A 10 mm long wheel runs at the tip of a belt sander between the two cheeks of a fork. Design the axle that carries it and can be taken out to change the bearings. Zero is the seat on the threaded cheek.
- That cheek is tapped M3, 2.9 mm deep, right through.
- The other cheek has a plain 5.5 mm hole, from 10.4 to 11.8 mm.
- Two bearings of 4 mm bore stand flush with the wheel's two ends. Their inner rings, 5.6 mm outside, slide on the axle and need 0.1 mm of play at each end.
- The belt pulls with 38 N, and the work pushes with up to 50 N at right angles to it.
- Nothing may stick out of the cheeks, since the tip goes into narrow gaps.
- Dust, with thread lock at assembly. Yearly need: 8,000.

Axle, shoulder and screw are one turned piece, so the fork needs no nut or clip. The combined load is √(38² + 50²) = 63 N. The weakest section is the 2.3 mm relief behind the thread. If the threaded end had to carry the load alone, the relief would see most where the thread begins, 6 mm from the wheel's middle: 63 x 6 / 1.2 = 315 MPa. Cold-drawn free-cutting 11SMnPb30 bears that, blackened against rust.

The journal's end seats on the threaded cheek. It is 10.2 mm long up to the head, which gives the bearings their 0.1 mm at each end however hard the screw is tightened. The M3 end is 2.9 mm long, flush with its cheek, with a relief under the shoulder so that it seats fully.

The 5.47 mm head fits the plain hole with 0.015 mm of play all round, and the hole catches the axle if it bends further. It ends flush at 11.8 mm, and a 1 mm slot takes a screwdriver.

The model, in FreeCAD:

```python
"""Idler axle."""

import FreeCAD as App
import Part
from FreeCAD import Vector

BELT_W = 10
CHEEK_T = 2.5
AXLE_HEAD = 5.47
AXLE_HEAD_L = 1.6
AXLE_SLOT = 1
AXLE_SLOT_DEPTH = 0.8
AXLE_D = 3.99
END_THREAD = 3
RELIEF_D = 2.3
RELIEF_L = 0.9
IDLER_L = BELT_W
IDLER_PLAY = 0.1
FORK_BOSS_H = 0.4

AXLE_NECK = IDLER_L + 2 * IDLER_PLAY

# Edges of a Part cylinder: top circle, seam, bottom circle
TOP, BOTTOM = 0, 2

# Neck, with its shoulder at z = 0
neck = Part.makeCylinder(AXLE_D / 2, AXLE_NECK)
neck = neck.makeChamfer(0.1, [neck.Edges[BOTTOM]])

# Slotted head
head = Part.makeCylinder(AXLE_HEAD / 2, AXLE_HEAD_L, Vector(0, 0, AXLE_NECK))
head = head.makeChamfer(0.3, [head.Edges[TOP]])
slot = Part.makeBox(
    2 * AXLE_HEAD,
    AXLE_SLOT,
    2 * AXLE_SLOT_DEPTH,
    Vector(-AXLE_HEAD, -AXLE_SLOT / 2, AXLE_NECK + AXLE_HEAD_L - AXLE_SLOT_DEPTH),
)
head = head.cut(slot)

# The thread and relief under the shoulder
relief = Part.makeCylinder(RELIEF_D / 2, RELIEF_L, Vector(0, 0, -RELIEF_L))
thread = Part.makeCylinder(
    END_THREAD / 2,
    FORK_BOSS_H + CHEEK_T - RELIEF_L,
    Vector(0, 0, -FORK_BOSS_H - CHEEK_T),
)
thread = thread.makeChamfer(0.3, [thread.Edges[BOTTOM]])

screw = neck.multiFuse([head, relief, thread]).removeSplitter()

result = screw
Part.show(result)
```
